- Fixed axle for the belt idler of a heavy linear axis; it is also the part that is pulled to tension the belt.
- Datum: the housing's underside, axle upright.
- Two ball bearings, 20 mm bore and 12 mm wide, sit side by side from 14.5 to 38.5 mm. Their inner rings stand still.
- The axle slides in a slot 20.1 mm wide, in a lower wall from 1.5 to 10 mm and an upper wall from 43 mm up. A cover closes the slot at 55 mm.
- Two M5 screws, at 5.5 and 50.5 mm, reach it at right angles and draw it outward.
- Load: up to 3560 N across it, at the bearings.
- 600 a year.

The screws hold this axle, not the slot, so it is a beam on supports 45 mm apart with the load spread over 24 mm near the middle. The bending moment is 3560 × (45/4 − 24/8) = 29,400 N mm. On a 20 mm round that gives 37 MPa, which plain C45 carries without hardening. Nothing rolls on it directly.

Tapping the axle itself saves separate nuts. The two M5 threads go right across, 4 mm from either end, where the bending has run out. They also keep the axle from turning. The lower screw, nearer the load, takes up to 3560 × 24 / 45 = 1900 N, about 134 MPa on its stress area.

It is turned from bar, one diameter throughout, so that it slides in from above through the bearings. At 53 mm long it stays 0.5 mm below the cover. Both ends have 0.5 mm chamfers to lead it through the bearings.

The model, in OpenSCAD:

```openscad
// Idler axle, upright; z = 0 is its lower end, 1.5 mm above the housing's underside.

$fn = 96;
eps = 0.01;

LEAD_IN = 0.5;  // chamfer of seats and spigots
PLATE_SCREW_ZS = [5.5, 50.5];
AXLE_BEARING = [20, 42, 12];
AXLE_Z = 1.5;
AXLE_L = 53;
AXLE_HOLE_D = 5;

AXLE_PROFILE = [
    [0, 0],
    [AXLE_BEARING[0] / 2 - LEAD_IN, 0],
    [AXLE_BEARING[0] / 2, LEAD_IN],
    [AXLE_BEARING[0] / 2, AXLE_L - LEAD_IN],
    [AXLE_BEARING[0] / 2 - LEAD_IN, AXLE_L],
    [0, AXLE_L]
];

module axle_holes() {
    for (z = PLATE_SCREW_ZS)
        translate([0, 0, z - AXLE_Z])
            rotate([0, 90, 0])
                cylinder(d = AXLE_HOLE_D, h = AXLE_BEARING[0] + 2 * eps, center = true);
}

difference() {
    rotate_extrude() polygon(AXLE_PROFILE);
    axle_holes();
}
```
